Behind each contact face of a vacuum interrupter sits a conductor that must also make a magnetic field along the axis, which keeps the arc spread out. The same piece serves both contacts, face to face. Its back is the datum.

- **Stem:** a shoulder 36 mm round bears on the back; a spigot 19.9 mm round and 6.5 mm long enters.
- **Contact disc:** 58 mm round, with its underside 20 mm from the datum. It has six radial slits, 2 mm wide and evenly spaced, open at the rim.
- **Support tube:** 28 mm outside, 20 mm bore and 15 mm long. It stands inside, under the disc, and takes most of the 3.1 kN contact force but, being stainless steel, little of the current.
- **Surroundings:** a shield of 68 mm bore, to be kept 5 mm away.
- **Current:** 1250 A continuously, 31.5 kA when breaking.
- **Conditions:** high vacuum, after a furnace at about 800 °C.
- **Number:** 12,000 a year.

A field along the axis needs current that runs round it. The part is therefore a cup whose wall is cut by six slanted slits, and the current has to follow the strips between them.

Each slit is 1.5 mm wide and tilted 25 degrees. It parts the wall completely over about 68 degrees, while the slits are only 60 degrees apart. They overlap, so no path leads straight down from rim to floor. Their mouths lie under the disc's slits, so the rim does not bridge those. Two equal cups face to face drive the current round the same way, so one piece serves both.

The cup is 58 mm across, like the disc, with a wall of 9 mm. Its floor is 5 mm thick, which brings the 15 mm support tube level with the rim.

It is turned from oxygen-free copper, for conductivity and vacuum. The slits are then sawn on a tilted indexer.

CAD program (FreeCAD, mm):

```python
"""Contact cup."""

import FreeCAD as App
import Part
from FreeCAD import Vector

SPIGOT_D = 20
CONTACT_D = 58
CUP_H = 20
CUP_FLOOR = 5
CUP_WALL = 9
SLITS = 6
SLIT_W = 1.5
SLIT_FLOOR = 15
SLIT_ANGLE = 25
SLIT_Z = 14

r = CONTACT_D / 2
part = Part.makeCylinder(r, CUP_H)
part = part.makeFillet(1.5, [e for e in part.Edges if e.CenterOfMass.z < 0.01])

hollow = Part.makeCylinder(r - CUP_WALL, CUP_H - CUP_FLOOR, Vector(0, 0, CUP_FLOOR))
hollow = hollow.makeFillet(1, [e for e in hollow.Edges if e.CenterOfMass.z < CUP_FLOOR + 0.01])
part = part.cut(hollow).cut(Part.makeCylinder(SPIGOT_D / 2, CUP_H))

saw_cut = Part.makeBox(r + 1 - SLIT_FLOOR, 2 * CONTACT_D, SLIT_W, Vector(SLIT_FLOOR, -CONTACT_D, -SLIT_W / 2))
saw_cut.rotate(Vector(0, 0, 0), Vector(1, 0, 0), SLIT_ANGLE)
saw_cut.translate(Vector(0, 0, SLIT_Z))
for k in range(SLITS):  # the slanted slits overlap, so that all of the current runs round, for an axial field
    part = part.cut(saw_cut.rotated(Vector(0, 0, 0), Vector(0, 0, 1), 360 * k / SLITS))

result = part.removeSplitter()
Part.show(result)
```
